When a small robot bumps a wall, its battery must not slide along the deck. The pack, 85 g, is 20 mm wide, 70 mm long and 26 mm high. It rests on the deck under a strap 12 mm wide and 1.5 mm thick, which passes down both long sides at mid-length through slots in the deck. This part stops the pack at its ends and must let it lift straight out for charging. From the pack's centre, x to the right, a switch nut stands 21 mm to the right near the rear, and a servo begins 29 mm to the left. The deck is 5 mm thick and can be drilled. Allow 8 N from the pack in a bump. One is needed a year.

Only the ends need real stops, since the strap holds the sides. I print two end walls, 18 mm high and 2 mm thick, joined by side rails 5 mm high. The rails leave the pack in view and easy to grip.

Inside it measures 24 x 70.6 mm. That gives the pack 0.3 mm at each end, and 2 mm at each side for the 1.5 mm strap.

The end walls have no floor to hold their feet, so a bump of 8 N reaches the lugs through the sides. Taken on the left side alone, 13 mm from the pack's centre line, it gives 104 N mm. Just past the lug that side is 2 mm thick and 8.7 mm high, so it bends at 104/5.8 = 18 MPa. The pull itself, at the pack's mid-height, 13 mm up, adds 3 MPa. Printed ABS bears about 30 MPa along its layers, so it stands these 21 MPa as long as both lug screws are tight. The sides also slope up to the walls at 45 degrees and brace them. The piece prints standing on its base without supports.

Both lugs are on the left, 44 mm apart, because the switch nut leaves only 7 mm on the right. Each is 3 mm thick with a 3.4 mm hole for an M3 screw.

The model, in build123d:

```python
"""Battery fence. Two end walls joined by low rails; the strap passes inside the rails."""

from build123d import *

M3_CLEAR = 3.4
FENCE_ROOM, FENCE_WALL, FENCE_H, FENCE_RAIL, FENCE_LUG, FENCE_LUG_AT = (24, 70.6), 2, 18, 5, (8, 3), (-18, 22)  # end stops for the pack
UP = (Align.CENTER, Align.CENTER, Align.MIN)
FENCE_LUGS = [(FENCE_LUG_AT[0], side * FENCE_LUG_AT[1]) for side in (-1, 1)]

width, length = FENCE_ROOM
with BuildPart() as fence:
    with BuildSketch():
        RectangleRounded(width + 2 * FENCE_WALL, length + 2 * FENCE_WALL, FENCE_WALL)
    extrude(amount=FENCE_H)
    with BuildSketch(Plane.YZ):
        Polygon((-length / 2 + FENCE_H - FENCE_RAIL, FENCE_RAIL), (length / 2 - FENCE_H + FENCE_RAIL, FENCE_RAIL), (length / 2, FENCE_H), (-length / 2, FENCE_H), align=None)
    extrude(amount=width, both=True, mode=Mode.SUBTRACT)
    with BuildSketch(), Locations(*FENCE_LUGS):
        with Locations((FENCE_LUG[0] / 2, 0)):
            SlotCenterToCenter(FENCE_LUG[0], FENCE_LUG[0])
        Circle(M3_CLEAR / 2, mode=Mode.SUBTRACT)
    extrude(amount=FENCE_LUG[1])
    Box(width, length, FENCE_H, align=UP, mode=Mode.SUBTRACT)

result = fence.part
```
